Robot limbs are joined by radial screws, whose heads lie in a shallow groove round the seam. A ring has to cover them and close the seam.
- Groove floor Ø84.8, 8 mm wide, open at one end toward the seam; the barrel across the seam is Ø87, and the one at the closed end is Ø87 on the arm's foot but Ø86.2 on a joint's side port
- Ten M3 countersunk heads lie flush in the floor
- At a fixed seam, the next limb's shoulder stands 8.1 mm from the groove's closed end
- At a turning seam, a loose plastic slide ring stands 8.3 mm from that end, and must be kept pressed against the joint that turns at up to 180°/s
- Removed by hand for service and used again
- Grease, splashes, 0 to 50 °C
- 6,000 a year

One ring serves both seams if it is elastic and a little too wide. It is moulded 8.65 mm wide, and measures 8.56 mm once it is stretched onto its floor. There it is squeezed by 0.46 mm against a fixed shoulder, and by 0.26 mm against the slide ring, which it thereby pushes onto the joint.

Its free bore is Ø83.1 on a floor of Ø84.8. That stretch of 2%, or 1.7 mm, makes it grip without glue, so a fitter can roll it off to reach the screws. A moulded bore of this size commonly varies by ±0.5 mm, and at 50 °C the rubber outgrows the floor by about 0.3 mm more, so 0.9 mm of the stretch is left at worst. A bore of Ø84.3 would be stretched by only 0.5 mm, which the moulding alone can use up. The stretch also narrows the ring by 1%, hence the 8.65 mm; moulded 8.55 mm wide, the ring would be squeezed by only 0.17 mm against the slide ring. The free outside is Ø86, so the section is 1.45 mm thick. Squeezed in its groove it swells to about 1.5 mm, and ends about 0.4 mm above the Ø87 barrels and 0.8 mm above a side port. One outer edge is rounded by 0.4 mm.

Nitrile rubber withstands the grease. The ring is pressed in a shut mould as an endless band: a strip with a glued joint would leave a weak place and a path for water.

CAD program (OpenSCAD, mm):

```openscad
// Large flat ring.

$fn = 192;

GROOVE = 1.1;
FLAT_RING = 0.6;  // this and the next two are for the free ring; its floor stretches it by 2%
FLAT_RING_GRIP = 0.85;
FLAT_RING_OVER = 0.65;

barrel_r = 43.5;  // barrel
band = 8;  // width of the flat ring's groove, and depth of the socket

bore_r = barrel_r - GROOVE - FLAT_RING_GRIP;
r = barrel_r - GROOVE + FLAT_RING;
width = band + FLAT_RING_OVER;
rounding = 0.4;

// The half section (r, z) of the ring.
module half_section() {
    polygon(concat(
        [[bore_r, 0], [r, 0]],
        [for (a = [0:7.5:90]) [r - rounding + rounding * cos(a), width - rounding + rounding * sin(a)]],
        [[bore_r, width]]
    ));
}

rotate_extrude() half_section();
```
